- Outlet on the rear wall of a wafer dryer's bowl, to which the drain hose is fitted.
- Distances run rearward from the wall's inner face. The wall is 316L, 6.4 mm thick, with a 32.05 mm hole.
- Inside, a gutter's floor meets the wall 14.2 mm below the hole's centre. Water must run off it without a sill.
- The hose is silicone, 31.75 mm bore and 41.3 mm outside. Its end lies 9.85 mm behind the datum. A clamp 12 mm wide has its middle at 18.85 mm.
- Hose and outlet slope 10° down to the rear.
- Up to 7.6 L/min of deionized water without pressure; warm nitrogen afterwards; 20 to 100 °C. Nothing wetted may rust.
- 150 pieces a year.

The hose and the gutter set both diameters. The stub is turned from 316L tube, TIG-welded into the bowl's wall and electropolished, as it carries the rinse water.

- **Bore:** 28.6 mm. Its lowest point lies 14.3 mm below the centre, 0.1 mm under the gutter's floor, so nothing dams the water. The stub must rest on the bottom of its hole when it is tacked, as its 0.15 mm of play could otherwise lift the bore just above the floor.
- **Outside:** 31.75 mm, the hose's own bore. In the 32.05 mm hole this leaves 0.15 mm all round for welding.
- **Length:** 34.85 mm. The front end is flush with the wall's inner face, and the hose covers the last 25 mm.
- **Barb:** 32.95 mm across, so it stretches the hose by 0.6 mm all round. It takes up the last 7 mm and tapers to 30.55 mm at the tip, over which the hose starts easily. The clamp closes 3 mm in front of it, so the hose can't creep off.
- **Wall:** 1.6 mm, and still 1 mm at the tip.

CAD program (build123d, mm):

```python
"""Drain stub. z = 0 is its free rear end; z runs forward to the wall's inner face, at z = 34.85."""

from functools import cache
from build123d import *

SHEET = 6.35
BARB_H = 0.6
BARB_L = 7
HOSE_ID = 31.75
BOWL_BACK = 232
BOWL_START = BOWL_BACK + SHEET
STUB_L = 30
STUB_BORE = 28.575
SHELL_STEP = 1.5
SHELL_START = BOWL_START - SHELL_STEP


def outline(points):
    """A polygon through (x, y), or (x, y, corner radius)."""
    with BuildSketch() as sketch:
        Polygon(*[p[:2] for p in points], align=None)
        for p in points:
            if len(p) > 2:
                fillet(sketch.vertices().sort_by_distance((p[0], p[1], 0))[0], p[2])
    return sketch.sketch


def turned(points, mode=Mode.ADD):
    """A section (r, z) revolved about z."""
    revolve(Plane.XZ * outline(points), Axis.Z, mode=mode)


def barb(z):
    """The outside of a spigot for the 1-1/4 inch hose, from its end at z."""
    r = HOSE_ID / 2
    return [(r - BARB_H, z), (r + BARB_H, z + BARB_L - 1), (r + BARB_H, z + BARB_L), (r, z + BARB_L)]


@cache
def make_drain_stub():
    """From 1-3/8 inch tube, with a barb for the drain hose."""
    length = STUB_L + SHELL_START - BOWL_BACK
    with BuildPart() as part:
        turned([(STUB_BORE / 2, 0), *barb(0), (HOSE_ID / 2, length), (STUB_BORE / 2, length)])
    return part.part


result = make_drain_stub()
```
